600 a year, please: the return wheel at the far end of a toothed belt that pulls a measuring slide.

The belt is T5, 16 mm wide, with its teeth on the inside. At the other end it runs on a 25-tooth pulley of 19.9 mm pitch radius, and both runs must stay parallel. From the belt's pitch line to the tips of its teeth is 1.7 mm.

The wheel turns on two ball bearings, 20 × 32 × 7 mm, on a fixed axle. Take the belt's centre plane as the datum. A shoulder and a circlip hold the inner rings between 9.5 mm on one side and 9.5 mm on the other. The mounting block's face is at 11.35 mm.

Allow 400 N in each run, 800 N on the wheel in all, at 150 rpm. The belt must not wander off sideways. Lower mass helps the slide accelerate.

For parallel runs the belt's pitch line must have the same radius here as on the driving pulley. The tooth tips run on a smooth rim, so its radius is 19.9 − 1.7 = 18.2 mm. No teeth need cutting, and the wheel is simply turned and bored from 6061-T6, which keeps it light.

Flanges of 44 mm, each 1.2 mm thick, guide the belt. They stand 17.3 mm apart and leave it 1.3 mm of play. The whole wheel is 19.7 mm wide and clears the block by 1.5 mm.

Each bearing presses into a 31.98 mm seat against a central web 5 mm wide. Web and bearings together make 19 mm, which matches the axle's shoulder and circlip. The two bearings lie on either side of the belt's centre plane, so they share its 800 N evenly. The rim over them is 2.2 mm thick, and the belt presses on it with only 400 / (18.2 × 16) = 1.4 MPa on average. Only the tooth tips touch: each takes 400 × 5 / 19.9 = 101 N on 1.8 × 16 mm, or 3.5 MPa, which is still little for 6061-T6.

The part in build123d (millimetres):

```python
"""Idler wheel."""

import math
from collections import namedtuple
from build123d import *

Tooth = namedtuple("Tooth", "pitch width land back depth tip root")
HTD3, HTD5, T5 = Tooth(3, 9, 0.38, 0.8, 1.15, 0.5, 1.0), Tooth(5, 9, 0.57, 1.15, 2.05, 0.8, 1.6), Tooth(5, 16, 0.5, 0.5, 1.2, 0.9, 1.3)
Pulley = namedtuple("Pulley", "form teeth bore hub flange phase")
PULLEYS = {"Motor pulley": Pulley(HTD3, 16, 6, 16, 19, 0.5), "Layshaft wheel": Pulley(HTD3, 60, 10, 33, 0, 0), "Layshaft pinion": Pulley(HTD5, 15, 10, 23, 28, 0),
           "Output wheel": Pulley(HTD5, 40, 10, 33, 0, 0), "Drive pulley": Pulley(T5, 25, 10, 30, 44, 0)}  # the large wheels have no flanges: their belts slide on
PULLEY_FLANGE = 1.2
BELT_PLAY = 1.3
LEAD_IN = 0.5
IDLER_BEARING = (20, 32, 7)
GRIP = 0.02  # interference of the bearing seats, on the diameter
IDLER_WEB = 5


def pitch_radius(name):
    return PULLEYS[name].teeth * PULLEYS[name].form.pitch / (2 * math.pi)


def belt_middle(form):
    return PULLEY_FLANGE + (form.width + BELT_PLAY) / 2


DRIVE_R = pitch_radius("Drive pulley")
IDLER_R = DRIVE_R - T5.land - T5.depth


def edges_through(points):
    """Lines and arcs in the XY plane, round (x, y) or (x, y, corner radius)."""
    corners, edges = [], []
    for k, (x, y, *radius) in enumerate(points):
        p = Vector(x, y)
        if not radius or not radius[0]:
            corners.append((p, None, p))
            continue
        a, b = ((Vector(*points[i % len(points)][:2]) - p).normalized() for i in (k - 1, k + 1))
        half, middle = math.acos(a.dot(b)) / 2, (a + b).normalized()
        corners.append((p + a * radius[0] / math.tan(half), p + middle * radius[0] * (1 / math.sin(half) - 1), p + b * radius[0] / math.tan(half)))
    for (start, middle, end), (following, _, _) in zip(corners, corners[1:] + corners[:1]):
        if middle is not None:
            edges.append(Edge.make_three_point_arc(start, middle, end))
        if (following - end).length > 1e-5:
            edges.append(Edge.make_line(end, following))
    return edges


def outline(points):
    return Wire(edges_through(points))


def face(points, *voids):
    return Face(outline(points), [outline(void) for void in voids])


def turned(profile, mode=Mode.ADD):
    """Revolves (radius, z) about z."""
    return revolve(Plane.XZ * face(profile), Axis.Z, mode=mode)


WHEEL_HALF, WHEEL_SEAT_R, WHEEL_FLANGE_R = belt_middle(T5), (IDLER_BEARING[1] - GRIP) / 2, PULLEYS["Drive pulley"].flange / 2
WHEEL_PROFILE = [(IDLER_BEARING[1] / 2 - 1.5, -IDLER_WEB / 2), (WHEEL_SEAT_R, -IDLER_WEB / 2), (WHEEL_SEAT_R, LEAD_IN - WHEEL_HALF), (WHEEL_SEAT_R + LEAD_IN, -WHEEL_HALF),
                 (WHEEL_FLANGE_R, -WHEEL_HALF), (WHEEL_FLANGE_R, PULLEY_FLANGE - WHEEL_HALF), (IDLER_R, PULLEY_FLANGE - WHEEL_HALF)]
WHEEL_PROFILE += [(r, -z) for r, z in reversed(WHEEL_PROFILE)]

with BuildPart() as wheel:
    turned(WHEEL_PROFILE)

result = wheel.part
```
